The rolling forearm of a robot needs a hollow middle link: a steel shaft behind it, an aluminium extension in front, cables inside. Distances run forward from its rear face.

- Rear: the shaft's 95.1 mm end is shrunk in, 84 mm deep. Its flange, 146 mm across, is held by twelve M10 and set by two pins, whose 12 mm shanks sit in this link, on a 124 mm circle in 14 equal steps.
- A 150 mm seal at 7 to 22 mm, a 160 × 220 × 38 taper bearing at 30 to 68, and a 190 mm seal at 72 to 87. All go on from the rear.
- Front face at 525 mm: a spigot of 159.86 × 6 mm, twelve M12 on a 210 mm circle in four groups of three, and one 10 mm pin.
- Bending in an emergency stop: 14 kN m at the bearing, 12 kN m at 250 mm. Torque: 2,620 N m.
- A cable clamp at 255 mm must be reached from outside. A 3 mm plastic cover shuts each opening, on three M5 screws: one at 174 mm and two at 328 mm, 28 mm apart.
- 1,500 a year.

A hollow body with a flange, stepped seats and openings calls for a cored casting. Ductile iron takes the bending, and its ground surface can carry bearing and seals directly.

The seats grow from the rear: 150, 160, then 190 mm. So each ring slides over the smaller steps to its place. Ahead of them the wall is 13 mm thick, and it thins to 11 mm at the neck as the bending falls.

Two windows of 117 × 60 mm, one on each side, give access to the clamp. The worst case has them at the top and bottom of the bent tube, where 12 kN m makes about 55 MPa. Iron carries that easily.

The front flange is 240 mm across and 26 mm thick. Behind it the neck is only 178 mm, which leaves room for M12 heads on 24 mm washers. Both ends are turned, and the seats for shaft, bearing and seals are ground.

The model, in CadQuery:

```python
"""Arm tube. x runs forward along its axis, and the rear face lies at x = 110."""

import math
import cadquery as cq

EDGE_BREAK = 0.3  # turned or brushed off the cut edges that a hand meets, where a piece is too large to be tumbled
TUBE_GRIP = 0.08  # r6 on the tube's journal
PITCH = {6: 1, 10: 1.5}
CLEARANCE = {12: 13.5}
DOWEL = (10, 20)  # ISO 2338
DOWEL_HOLE = 12  # its depth; a diamond pin fills both holes, so that their floors shut it in
SPINDLE_PIN = 12  # the spindle's flange is reamed through, and shuts in the wider shank


def polar(r, angle):
    return r * math.cos(math.radians(angle)), r * math.sin(math.radians(angle))


SPIGOT = 6
TUBE_BEARING = (160, 220, 38)  # 32932
TUBE_SEAL = (190, 220, 15)
NECK_SEAL = (150, 180, 15)
BARREL_FRONT = 197
CUP_FLOOR = 57
TUBE_HUB, TUBE_END = 110, 635
ARM_FLANGE, ARM_PILOT = 120, 160
ARM_NECK, NECK_BLEND = 89, 4  # the radius behind each flange's turned back, and the blend between them
SPINDLE = (100, 50, 95, 195)  # outside, bore, shrink seat, front end
SPINDLE_FLANGE = (146, 16)
SPINDLE_RING = [polar(62, 360 * k / 14) for k in range(14)]
SPINDLE_BOLTS, SPINDLE_PINS = SPINDLE_RING[1:7] + SPINDLE_RING[8:], SPINDLE_RING[::7]
ARM_RING = [polar(105, a + b) for a in (50, 130, 230, 310) for b in (-14, 0, 14)]
TUBE_BOLT_GRIP = 26
WINDOW = ((452, 20, 20), (420, 46, 25), (315, 44, 25), (262, 0, 18), (315, -44, 25), (420, -46, 25), (452, -20, 20))
WINDOW_FACE, WINDOW_RIM = 84, (9, 2.5)  # the rim's width and height
WINDOW_WALL = 14
DIMPLE_AT, DIMPLE_FLOOR = (535, 0), 84
WINDOW_BOLTS = [(438, 14), (438, -14), (284, 0)]

CLIP_BAND = 2.8
CLIP_TAB = 2.2
CLIP_SIZE = 24  # wider than the cables, which twist through it
CLIP_X, CLIP_POST = 365, 8
CLIP_RADIUS = CLIP_SIZE / 2 + CLIP_BAND
CLIP_FOOT = (CLIP_X, -CLIP_RADIUS, CLIP_RADIUS + 7)


def outline(workplane, points):
    """Draws a closed outline through corners (u, v), or (u, v, radius) where they are rounded."""
    for k, (u, v, *radius) in enumerate(points):
        here = start = cq.Vector(u, v)
        if radius:
            back, on = ((cq.Vector(*points[i % len(points)][:2]) - here).normalized() for i in (k - 1, k + 1))
            half = math.acos(back.dot(on)) / 2
            leg = radius[0] / math.tan(half)
            start = here + back * leg
            middle = here + (back + on).normalized() * (radius[0] * (1 / math.sin(half) - 1))
            end = here + on * leg
        workplane = workplane.lineTo(start.x, start.y) if k else workplane.moveTo(start.x, start.y)
        if radius:
            workplane = workplane.threePointArc((middle.x, middle.y), (end.x, end.y))
    return workplane.close()


def turned(profile):
    """Revolves (radius, level) about the x axis, solid to the centre."""
    points = [*profile, (0, profile[-1][1]), (0, profile[0][1])]
    return outline(cq.Workplane("ZX"), points).revolve(360, (0, 0), (0, 1))


def drill(workplane, d, depth, thread=0):
    """Tools for blind holes with their mouths at the workplane's points, its normal pointing out of the metal."""
    r = (d - PITCH[d] if thread else d) / 2
    wall = [(d / 2, 0), (d / 2, -thread), (r, -thread)] if thread else [(r, 0)]
    tool = (
        cq.Workplane("XZ")
        .polyline([(0, 0), *wall, (r, -depth), (0, -depth - 0.6 * r)])
        .close()
        .revolve(360, (0, 0), (0, 1))
        .val()
    )
    return workplane.eachpoint(lambda at: tool.moved(at), True)


def tapped(workplane, m, length):
    """Tapped holes for screws that reach so far into the metal."""
    thread = math.ceil(length + 1.5 * PITCH[m])
    return drill(workplane, m, thread + math.ceil(3 * PITCH[m]), thread)


TUBE_SHOULDER = BARREL_FRONT - CUP_FLOOR + TUBE_BEARING[2]
JOURNAL = (TUBE_BEARING[0] + TUBE_GRIP) / 2
FLANGE_BACK = TUBE_END - TUBE_BOLT_GRIP
TUBE_NECK = [
    (NECK_SEAL[0] / 2 - 1.5, TUBE_HUB),
    (NECK_SEAL[0] / 2, TUBE_HUB + 1.5),
    (NECK_SEAL[0] / 2, TUBE_SHOULDER - 40),
    (JOURNAL, TUBE_SHOULDER - 39),
    (JOURNAL, TUBE_SHOULDER),
    (89, TUBE_SHOULDER),
    (89, TUBE_SHOULDER + 1),
    (TUBE_SEAL[0] / 2, TUBE_SHOULDER + 3),
    (TUBE_SEAL[0] / 2, BARREL_FRONT + 3),
    (105 - EDGE_BREAK, BARREL_FRONT + 3),
    (105, BARREL_FRONT + 3 + EDGE_BREAK),
    (105, BARREL_FRONT + 10.5),
]
TUBE_FLANGE = [
    (ARM_FLANGE - EDGE_BREAK, FLANGE_BACK),
    (ARM_FLANGE, FLANGE_BACK + EDGE_BREAK),
    (ARM_FLANGE, TUBE_END - 1.5),
    (ARM_FLANGE - 1.5, TUBE_END),
]
TUBE_BODY = ((104, 230), (98, 490, 40))
TUBE_SKIN = [*TUBE_NECK, *TUBE_BODY, (91.5, 520, 40), (ARM_NECK, 590, 300), (ARM_NECK, FLANGE_BACK, NECK_BLEND), *TUBE_FLANGE]
TUBE_BORE = [(SPINDLE[2] / 2 + 1, TUBE_HUB), (SPINDLE[2] / 2, TUBE_HUB + 1), (SPINDLE[2] / 2, SPINDLE[3]), (35, SPINDLE[3])]
TUBE_MOUTH = [(70, TUBE_END - SPIGOT - 1), (ARM_PILOT / 2, TUBE_END - SPIGOT - 1), (ARM_PILOT / 2, TUBE_END - 1), (ARM_PILOT / 2 + 1, TUBE_END)]

# The room inside, less the walls behind the windows and dimples
room = turned([*TUBE_BORE, (35, 212), (91, 228, 10), (86, 487, 40), (80.5, 517, 40), (79, 570, 100), (70, 605), *TUBE_MOUTH])
for k in (1, -1):
    window_wall = cq.Workplane("XZ", origin=(357.5, k * (WINDOW_FACE - WINDOW_WALL), 0)).rect(225, 140).extrude(-k * 40)
    dimple_wall = cq.Workplane("XZ", origin=(DIMPLE_AT[0], k * (DIMPLE_FLOOR - 9), 0)).rect(72, 60).extrude(-k * 35)
    room = room.cut(window_wall).cut(dimple_wall)

# bridge for the cable clip, 2 clear of its band
bridge = cq.Workplane("XY", origin=(CLIP_X, -26, 0)).box(20, 18, 200).edges("|Z").fillet(4)
room = room.cut(bridge)

# the windows' rims
rims = turned([(r + WINDOW_RIM[1], x) for r, x, *rounding in TUBE_BODY]).intersect(
    outline(cq.Workplane("XZ"), WINDOW).offset2D(WINDOW_RIM[0]).extrude(110, both=True)
)
arm = rims.union(turned(TUBE_SKIN)).cut(room)

# Windows and dimples on both sides
window = outline(cq.Workplane("XZ", origin=(0, WINDOW_FACE, 0)), WINDOW).extrude(WINDOW_FACE - 110)
opening = cq.Workplane("XZ", origin=(363.5, 60, 0)).rect(117, 60).extrude(-50).edges("|Y").fillet(24)
dimple = (
    cq.Workplane("ZX", origin=(DIMPLE_AT[0], DIMPLE_FLOOR, 0))
    .placeSketch(
        cq.Sketch().rect(30, 48).vertices().fillet(13),
        cq.Sketch().rect(48, 66).vertices().fillet(22).moved(cq.Location(cq.Vector(0, 0, 15))),
    )
    .loft(ruled=True)
)
for pocket in (window, opening, dimple):
    arm = arm.cut(pocket).cut(pocket.mirror("XZ"))

# Drafted boss under the clip's screw
arm = arm.union(
    cq.Workplane(obj=cq.Solid.makeCone(8, 8 + CLIP_POST * 0.04, CLIP_POST, cq.Vector(*CLIP_FOOT), cq.Vector(0, -1, 0)))
)
arm = arm.cut(tapped(cq.Workplane("ZX", origin=CLIP_FOOT), 6, 12 - CLIP_TAB))

# Window screws, tapped right through the walls
arm = arm.cut(cq.Workplane("XZ").pushPoints(WINDOW_BOLTS).circle(5 / 2).extrude(WINDOW_FACE, both=True))

# Front flange: screws, dowel and rim holes
arm = arm.cut(
    cq.Workplane("YZ", origin=(FLANGE_BACK, 0, 0)).pushPoints(ARM_RING).circle(CLEARANCE[12] / 2).extrude(TUBE_BOLT_GRIP)
)
arm = arm.cut(drill(cq.Workplane("YZ", origin=(TUBE_END, 0, 0)).pushPoints([(105, 0)]), DOWEL[0], DOWEL_HOLE))
rim_hole = drill(cq.Workplane("ZX", origin=(TUBE_END - TUBE_BOLT_GRIP / 2, ARM_FLANGE, 0)), 5, 4)
for a in (43, 137, 223, 317):
    arm = arm.cut(rim_hole.rotate((0, 0, 0), (1, 0, 0), a))

# Rear face: the spindle's screws and pins
rear = cq.Workplane("YZ", origin=(TUBE_HUB, 0, 0)).transformed(rotate=(180, 0, 0))
arm = arm.cut(tapped(rear.pushPoints(SPINDLE_BOLTS), 10, 35 - SPINDLE_FLANGE[1]))
arm = arm.cut(drill(rear.pushPoints(SPINDLE_PINS), SPINDLE_PIN, DOWEL_HOLE))

# Reamed seat for the gauge that sets the axis's zero
zero_seat = drill(cq.Workplane("XY", origin=(BARREL_FRONT + 13, 0, 105)), 8, 8)
arm = arm.cut(zero_seat.rotate((0, 0, 0), (1, 0, 0), 45))

result = arm
```
